A clear pane in a contactor's front cover shows whether the contacts have moved, and stops people pushing them by hand. Depths are from the crest of the cover's front face, which is crowned across the width: it lies 0.34 mm lower at the opening's left end and 0.19 mm lower at its right.
- Opening: 23.2 x 20.2 mm, with a seat at depth 1.4.
- Behind the seat is a sight opening 7.8 mm high across the full width, and a white tag that must stay readable.
- At each end of the width a slot, 1.8 wide and 18.5 long, runs back through a collar that ends at depth 8. The slots and the sight opening begin 0.6 mm below the opening's top edge.
- The moving pusher rests at depth 2, and must not be touched under a 50 N finger push.
- The pane may not stand proud of the cover.
- It is fitted from the front without tools or glue and can't be pulled out from there.
- 200,000 a year.

Polycarbonate is clear and tough enough for clips, and a polished mould gives the finish. The pane is 23 x 20 mm, and 1.2 mm thick at the crest. Its face is curved to follow the cover's, 0.2 mm below it, so it comes no more than flush if it rides forward by the clips' 0.2 mm of play. A flat face would stand 0.14 mm proud at the left end, where the cover is 0.34 mm lower, and 0.34 mm with the play. The curve leaves the pane 0.86 mm thick at that end.

Its back is 0.6 mm from the pusher. Taking a strip 10 mm wide and 1.2 mm thick across the 7.8 mm opening, 50 N bends it by 50 x 7.8³ / (48 x 2,350 x 1.44) = 0.15 mm, so it stays clear if the seat holds firm. Even if the whole strip were as thin as the left end's 0.86 mm, it would bend 0.15 x (1.2 / 0.86)³ = 0.4 mm, which is still clear. The clips run along both ends and stiffen them, where the seat is cut away.

Each clip is 18.1 mm long and about 1 mm thick, and reaches back through its slot. A 0.65 mm barb snaps out behind the collar. Its face is square, so the pane won't pull out, and its tip slopes for entry. On the way in the clip bends about 0.55 mm over 6.8 mm, a strain of 1.5 x 1.05 x 0.55 / 6.8² = 1.9%, which polycarbonate stands for a single fitting.

CAD program (OpenSCAD, mm):

```openscad
// Window, seen from the front: x to the right from the pane's middle, y up, z forward.
// The crest of the cover's front face is at z = FRONT.

$fn = 96;

DRAFT = 0.5;
SLIP = 0.2;
FRONT = 112.5;
CROWN_R = 256.7;  // radius of the cover's front face
CROWN_X = 1.69;  // its crest, right of the pane's middle
BARB_L = 2;
CLIP_BARB = 0.65;
PANE_W = 23;
PANE_Y = [-16, 4];
PANE_T = 1.2;
COLLAR_Z = 104.5;
PANE_Z = FRONT - SLIP - PANE_T;
CLIP_Y = [-14.8, 3.3];
CLIP_Z = COLLAR_Z - SLIP;

eps = 0.01;
seat = PANE_Z;
edge = PANE_W / 2;
tip = CLIP_Z - BARB_L;

// Barbed clip profile in (x, z), along the whole pane; its top sinks into the pane by eps.
module clip(s) {
    translate([0, PANE_Y[1], 0])
        rotate([90, 0, 0])
            linear_extrude(PANE_Y[1] - PANE_Y[0])
                polygon([
                    [s * (edge - eps), seat + eps],
                    [s * edge, seat],
                    [s * (edge + 0.07), CLIP_Z],
                    [s * (edge + CLIP_BARB), CLIP_Z],
                    [s * edge, tip],
                    [s * (edge - 0.95), tip],
                    [s * (edge - 1.05), seat],
                    [s * (edge - 1.05), seat + eps]
                ]);
}

// Limits of the clips in (y, z); the ends narrow by the draft angle towards the tips.
module clip_limits() {
    run = (seat - tip + eps) * tan(DRAFT);
    translate([-PANE_W, 0, 0])
        rotate([90, 0, 90])
            linear_extrude(2 * PANE_W)
                polygon([
                    [CLIP_Y[0] + run, tip - eps],
                    [CLIP_Y[1] - run, tip - eps],
                    [CLIP_Y[1], seat],
                    [CLIP_Y[1], seat + 2 * eps],
                    [CLIP_Y[0], seat + 2 * eps],
                    [CLIP_Y[0], seat]
                ]);
}

module window() {
    intersection() {
        union() {
            for (s = [1, -1])
                clip(s);
        }
        clip_limits();
    }
    // The pane's face follows the cover's crown, SLIP below it.
    intersection() {
        translate([-edge, PANE_Y[0], seat])
            cube([PANE_W, PANE_Y[1] - PANE_Y[0], PANE_T + SLIP]);
        translate([CROWN_X, PANE_Y[1] + 1, FRONT - CROWN_R])
            rotate([90, 0, 0])
                cylinder(r = CROWN_R - SLIP, h = PANE_Y[1] - PANE_Y[0] + 2, $fn = 720);
    }
}

window();
```
